Design the floor of a small electronics box on a drone's tail. It holds an optical converter and closes the box's cover from below. Datum: the box's centre, on top of the main plate; x to the left, y aft, z up.

- Main plate: 66 mm wide, with M3 clearance holes at (±27.5, 26) and an air opening, 44 × 34 mm, centred at y = 7.
- Cover: inside 92 × 78 mm with 2 mm walls. Its threads, from z = 2.5 up, are at (±39, −31) and (±39, 9). Its rear wall has an open-bottomed slot at x = 4, 10.4 mm wide at z = 0 and narrowing to 9.2 mm at z = 8.7.
- Converter: 42 × 38 × 13 mm, 40 g, 2 W, centred at (4, 19). Its ears have M3 holes 50 mm apart. Its receptacle, 8 mm across, passes the slot with its axis at z = 13.
- Standoffs 6 mm across pass at (±26.5, −23).
- Landings reach 3 g. Dusty, 0 to 40 °C.
- 3,000 a year.

The converter needs air below it, so it must stand off the floor. I set it 4 mm up, on two bosses with short inserts under its ears and two ribs, 1.5 mm thick, under its body. Four vents, 24 × 3 mm, lie over the main plate's opening. At 3 g the converter weighs 1.2 N, so a 2.5 mm floor in ASA is ample.

Two more bosses take inserts from below for the screws through the main plate. They end at the same height, so the ears can lie over them. The cover's four screws pass at x = ±39, beyond the 66 mm plate, and can be turned with the floor in place.

The floor fits inside the cover with 0.3 mm all round. A tab at the rear edge, 9 mm wide, rises to 8.7 mm and closes the slot up to the receptacle. Everything draws straight up or down, so the mould needs no slides.

The model, in CadQuery:

```python
"""Link box floor. Screwed to the main plate; it carries the converter on two bosses and two ribs, over its vents."""

import math
import cadquery as cq

CORNERS = [(1, -1), (-1, -1), (-1, 1), (1, 1)]  # front left, front right, rear right, rear left
SIDES = (1, -1)
CLEAR_M3 = 3.4
INSERT_D, INSERT_LONG, INSERT_SHORT, INSERT_SPARE = 4, 6, 4, 1.2  # M3 heat-set inserts
DRAFT = 1
SLIM_DRAFT = 0.5
BOSS_D = 8
RIB_T = 1.5
PLAY = 0.3
END_SPACER = (26.5, 116)
SPACER_D = 6
BOX_W, BOX_L, BOX_Y, BOX_WALL, FLOOR_T = 96, 82, 139, 2, 2.5
BOX_SCREWS = [(s * 39, y) for y in (-31, 9) for s in SIDES]
FOOT_SCREWS = [(s * 27.5, 165) for s in SIDES]
VENT, VENT_PITCH, VENTS, VENT_Y = (24, 3), 7, 4, 7
CONVERTER = (42, 38, 13)
CONVERTER_AT = (4, 19)
CONVERTER_EARS = 50
BOSS_H = 4
FIBRE_PORT_Z = 6.5
FIBRE_PORT_D = 8
CONVERTER_Z = FLOOR_T + BOSS_H


def turned(profile):
    """A body of revolution about z, from points (r, z)."""
    return cq.Workplane("XZ").polyline(profile).close().revolve(360, (0, 0, 0), (0, 1, 0))


def slope(degrees):
    return math.tan(math.radians(degrees))


def boss(height):
    """Round an insert, from its face at z = 0 down; it widens toward its root."""
    return turned([(0, 0), (BOSS_D / 2, 0), (BOSS_D / 2 + height * slope(DRAFT), -height), (0, -height)])


def insert_hole(length):
    """The seat of a heat-set insert, from z = 0 down, with a lead-in."""
    seat = length + INSERT_SPARE
    mouth, low = (INSERT_D / 2 + (length / 3 - z) * slope(SLIM_DRAFT) for z in (0.3, seat))
    return turned([(0, 0.1), (INSERT_D / 2 + 0.4, 0.1), (mouth, -0.3), (low, -seat), (0, -seat)])


END_SPACERS = [(sx * END_SPACER[0], sy * END_SPACER[1]) for sx, sy in CORNERS]
BOX_SPACERS = [(x, y - BOX_Y) for x, y in END_SPACERS[2:]]
BOX_FEET = [(x, y - BOX_Y) for x, y in FOOT_SCREWS]
CONVERTER_SCREWS = [(CONVERTER_AT[0] + s * CONVERTER_EARS / 2, CONVERTER_AT[1]) for s in SIDES]

outline = (
    cq.Sketch()
    .rect(BOX_W - 2 * BOX_WALL - 2 * PLAY, BOX_L - 2 * BOX_WALL - 2 * PLAY)
    .vertices()
    .fillet(1.5)
)
floor = (
    cq.Workplane("XY")
    .placeSketch(outline)
    .extrude(FLOOR_T, taper=DRAFT)
    .faces(">Z")
    .edges()
    .chamfer(0.4)
)

# a tab closes the cover's slot under the fibre receptacle
tab_l = BOX_WALL + 0.6
tab = (
    cq.Workplane("XY", origin=(CONVERTER_AT[0], BOX_L / 2 - tab_l / 2, 0))
    .rect(FIBRE_PORT_D + 1, tab_l)
    .extrude(CONVERTER_Z + FIBRE_PORT_Z - FIBRE_PORT_D / 2 - PLAY, taper=DRAFT)
)
ribs = (
    cq.Workplane("XY", origin=(0, 0, FLOOR_T))
    .pushPoints([(CONVERTER_AT[0] + s * (CONVERTER[0] / 2 - 4), CONVERTER_AT[1]) for s in SIDES])
    .rect(RIB_T, CONVERTER[1] - 8)
    .extrude(BOSS_H, taper=DRAFT)
)
floor = floor.union(tab).union(ribs)

for x, y in CONVERTER_SCREWS + BOX_FEET:
    floor = floor.union(boss(BOSS_H + 1).translate((x, y, CONVERTER_Z)))
for x, y in CONVERTER_SCREWS:
    floor = floor.cut(insert_hole(INSERT_SHORT).translate((x, y, CONVERTER_Z)))
for x, y in BOX_FEET:
    floor = floor.cut(insert_hole(INSERT_LONG).rotate((0, 0, 0), (1, 0, 0), 180).translate((x, y, 0)))

vents = (
    cq.Workplane("XY", origin=(CONVERTER_AT[0], VENT_Y, 0))
    .rarray(VENT_PITCH, 1, VENTS, 1)
    .slot2D(*VENT, 90)
    .extrude(FLOOR_T)
)
holes = (
    cq.Workplane("XY")
    .pushPoints(BOX_SCREWS)
    .circle(CLEAR_M3 / 2)
    .extrude(FLOOR_T)
    .pushPoints(BOX_SPACERS)
    .circle(SPACER_D / 2 + PLAY)
    .extrude(FLOOR_T)
)
# both screw and spacer holes stand clear of the bosses and ribs
result = floor.cut(vents).cut(holes)
```
